- A fixed left hand for a table-top humanoid robot. It should read as a hand and carry a 50 g prop with a handle about 12 mm thick.
- Datum: the wrist face is z = 0, with z toward the fingertips; y points to the back of the hand.
- Wrist: a hexagonal plug, 10 mm across flats at the wrist face and 7.5 mm long, enters along z. It tapers by 0.6 degrees a side toward its end. Its flat on the +y side has a 1.6 mm pilot at z 4, for a 2 mm tapping screw 10 mm long.
- A separate cover goes on the back of the hand at y 15, with one 2 mm tapping screw at z 27.7. Two tongues on it, 24.8 mm apart over their outsides, reach 2 mm in and must find an edge there.
- The elbow axis is parallel to y, 27.8 mm behind the wrist, and can press with 0.61 N m.
- Yearly need: 6,000.

A hand this thick would sink and warp if it were moulded solid. The palm is therefore a cup, open at the back, where the cover closes it. Its straight edges, 25.2 mm apart, locate the cover's tongues, and a post in the middle takes the screw. The thumb is cored too. The fingers stay solid, 5.3 mm thick, and the palm's floor is 4.5 mm. ABS that thick can still sink a little, so the fingers and the floor each get a gate, and the holding and cooling times are long. A gate in the fingers alone would not hold the floor under pressure, since the cup's walls between them are only 2 to 3 mm thick and freeze first.

It is injection moulded in ABS, with two slides. The four fingers are one plate, 31 mm wide and 5.3 mm thick, divided by grooves 1.2 mm wide and at most 3.5 mm deep. Joined like that they share the load. A stalled elbow presses the tips sideways with 0.61 / 0.085 = 7 N. Across the full 31 mm that puts only about 0.2 MPa on the finger roots, 26 mm away. Separate fingers would each have to take a knock alone.

Next to the palm, thumb and fingers leave 14.7 mm between them for the prop's handle, which needs some padding to sit tight. The wrist socket has 0.05 mm of play a side and a chamfered mouth. Its cross screw sits in a recess, 6.8 mm from the axis.

CAD program (build123d, mm):

```python
"""Left hand."""

import math
from functools import cache
from build123d import *

WALL = 2
DRAFT = 0.6
STEEP = 1
PLAY, LEAD_IN = 0.05, 0.3  # a side, between pieces that locate each other; their chamfers
PILOT, CLEAR, WELL = 1.6, 2.2, 4.4  # for 2 mm tapping screws: pilot, clearance hole, room for the head
PILOT_DEEP = 5.2
TAIL = 24
MOUNT_COLLAR = (15, 1.8)  # the collar that the wrist's plug stands on: diameter, height
HEX_AF = 10
HEX_L = 7.5
HEX_SCREW = 4
HEX_SEAT = HEX_AF / 2 + 1.8  # of the cross screw, which reaches into the plug's far wall
WRIST = TAIL + WALL + MOUNT_COLLAR[1]  # from the elbow; the hand's sizes count down the forearm, y toward the back of the hand
CUFF_PLAN, CUFF_END, CUFF_TAPER = [(0, 8.8), (4, 8.7), (10.2, 4)], 36, 3
NECK_D, NECK_END = 15.6, 44
NECK_BORE = 9
HAND_HALF, HAND_BACK = 15.5, 15
PALM = [(-5, -42.5), (-12, -48), (-12, -59), (HAND_BACK, -59), (HAND_BACK, -44.5), (10, -42.5)]
PALM_FRONT = [(8.5, -42), (HAND_HALF, -54), (HAND_HALF, -90)]
PALM_CUP, CUP_FLOOR = [(8.5, -46.5), (12.6, -53), (12.6, -57)], -7.5
FINGER_T, FINGER_W = 5.3, HAND_HALF / 2
FINGERS = [(HAND_HALF, 71, (5, -83.5)), (FINGER_W, 72, (5, -85))]  # outer and middle pair: half width, knuckle, tip
FINGER_GAPS, FINGER_GAP, KNUCKLE_SLOT, HAND_BEVEL = (-FINGER_W, 0, FINGER_W), 1.2, (-69, 3.5), 1
THUMB, THUMB_IN = [(-12, -58), (-12, -78), (-10.5, -80), (-5, -80), (-5, -58)], 2
THUMB_CORE = (3.2, 17, (-8.5, -69))
GUARD_AT = -55.5
AXES = {"X": Vector(1, 0, 0), "Y": Vector(0, 1, 0), "Z": Vector(0, 0, 1)}
PLANES = {"X": Plane.YZ, "Y": Plane.XZ, "Z": Plane.XY}
FAR = 100


def polar(radius, degrees):
    return radius * math.cos(math.radians(degrees)), radius * math.sin(math.radians(degrees))


def flipped(points):
    return [(-u, v) for u, v in points]


def whole(half):
    """A symmetric outline from its right half."""
    return [*half, *(p for p in flipped(half[::-1]) if p[0])]


def polygons(*outlines, inset=0):
    with BuildSketch(mode=Mode.PRIVATE) as sketch:
        for points in outlines:
            Polygon(*points, align=None)
        if inset:
            offset(amount=-inset, kind=Kind.INTERSECTION)
    return sketch.sketch


def circles(d, *spots):
    with BuildSketch(mode=Mode.PRIVATE) as sketch:
        with Locations(*(spots or [(0, 0)])):
            Circle(d / 2)
    return sketch.sketch


def rectangles(w, h, *spots, radius=0):
    with BuildSketch(mode=Mode.PRIVATE) as sketch:
        with Locations(*(spots or [(0, 0)])):
            RectangleRounded(w, h, radius) if radius else Rectangle(w, h)
    return sketch.sketch


def pad(sketch, axis, start, end, taper=0, mode=Mode.ADD, at=Location()):
    """Extrudes a sketch along an axis from start to end; with a taper, its walls lean in toward the end."""
    way = at.x_axis.direction if axis == "X" else at.y_axis.direction if axis == "Y" else at.z_axis.direction
    way *= math.copysign(1, end - start)
    faces = (at * Pos(AXES[axis] * start) * PLANES[axis].location * sketch).faces()
    with BuildPart(mode=Mode.PRIVATE) as feature:
        extrude(faces, amount=abs(end - start), dir=way)
    neutral = Plane(faces[0].center(), z_dir=way)
    walls = lambda solid: [f for f in solid.faces() if abs(f.normal_at().dot(way)) < 0.5]
    add([solid.draft(walls(solid), neutral, taper) if taper else solid for solid in feature.solids()], mode=mode)


def cut(sketch, axis, start, end, taper=0, at=Location()):
    pad(sketch, axis, start, end, taper, Mode.SUBTRACT, at)


def trim(sketch, axis):
    """Keeps what lies within the sketch, seen along the axis."""
    pad(sketch, axis, -FAR, FAR, mode=Mode.INTERSECT)


def lead_in(sketch, axis, level, way):
    """A chamfer that narrows from the sketch, cut into the mouth of a bore."""
    cut(sketch, axis, level, level + way * LEAD_IN, 45)


def hexagon(across_flats, turn=0):
    return polygons([polar(across_flats / math.sqrt(3), turn + 60 * k) for k in range(6)])


def hex_socket(mouth):
    """Takes the wrist's plug from +z; a cross screw from +y holds it."""
    cut(hexagon(HEX_AF + 2 * PLAY), "Z", mouth, mouth - HEX_L - 0.3, DRAFT)
    lead_in(hexagon(HEX_AF + 2 * LEAD_IN), "Z", mouth, -1)
    cut(circles(CLEAR, (0, mouth - HEX_SCREW)), "Y", 0, FAR)
    cut(circles(WELL, (0, mouth - HEX_SCREW)), "Y", HEX_SEAT, FAR)


def finger_bones(knuckle, tip):
    inner = HAND_BACK - FINGER_T
    return ([(inner, -58), (inner, -knuckle + 1.3), (HAND_BACK, -knuckle), (HAND_BACK, -58)],
            [(inner, -knuckle + 1.3), (tip[0] - 3.6, tip[1] + 2.6), tip, (HAND_BACK, -knuckle)])


def finger_profile(knuckle, tip):
    first, second = finger_bones(knuckle, tip)
    return [first[0], *second, first[3]]


def finger_gap(out=HAND_BACK + 1):
    """The groove between two fingers, seen from the side; it is a slot up to the knuckle."""
    knuckle, (y, z) = FINGERS[0][1:]
    end, deep = KNUCKLE_SLOT
    return polygons([(out, -61), (HAND_BACK, -61), (HAND_BACK - deep, -61.1), (HAND_BACK - deep, end + 0.1), (HAND_BACK - 1, end), (HAND_BACK - 1, 0.3 - knuckle), (y + 0.4, z + 2), (y + 0.4, z - 2), (out, z - 2)])


def digit(profile, start, end):
    """A finger or thumb, with its outer side bevelled."""
    with BuildPart(mode=Mode.PRIVATE) as finger:
        pad(polygons(profile), "X", start, end, DRAFT)
        side_face = finger.faces().sort_by(Axis.X)[-1 if end > start else 0]
        chamfer(side_face.edges().sort_by(Axis.Z)[:-1], HAND_BEVEL)
    add(finger.part)


@cache
def make_left_hand():
    """z = 0 is the elbow axis and the fingers point to -z, so the wrist face lies at z -27.8. The thumb lies toward +x. The palm is a cup, which the cover closes."""
    with BuildPart() as hand:
        for way in (-1, 1):
            pad(polygons(PALM), "X", 0, way * HAND_HALF, DRAFT)
            for half, knuckle, tip in FINGERS:
                digit(finger_profile(knuckle, tip), 0, way * half)
        digit(THUMB, THUMB_IN, HAND_HALF)
        trim(polygons(whole(PALM_FRONT)), "Y")
        cut(rectangles(*THUMB_CORE), "X", THUMB_IN, HAND_HALF - WALL, DRAFT)
        cuff = polygons(whole([*CUFF_PLAN, *((x, -y) for x, y in CUFF_PLAN[::-1])]))
        pad(cuff, "Z", -WRIST, -CUFF_END)
        pad(cuff, "Z", -CUFF_END, -CUFF_END - CUFF_TAPER, 42)
        pad(circles(NECK_D), "Z", -CUFF_END, -NECK_END - WALL)
        hex_socket(-WRIST)
        cut(circles(NECK_BORE), "Z", -WRIST - HEX_L, -NECK_END, STEEP)
        cut(polygons(whole(PALM_CUP)), "Y", HAND_BACK, CUP_FLOOR, DRAFT)
        pad(circles(4.4, (0, GUARD_AT)), "Y", CUP_FLOOR, HAND_BACK, DRAFT)
        cut(circles(PILOT, (0, GUARD_AT)), "Y", HAND_BACK, HAND_BACK - PILOT_DEEP)
        for x in FINGER_GAPS:
            cut(finger_gap(), "X", x - FINGER_GAP / 2, x + FINGER_GAP / 2)
    return hand.part


result = make_left_hand()
```
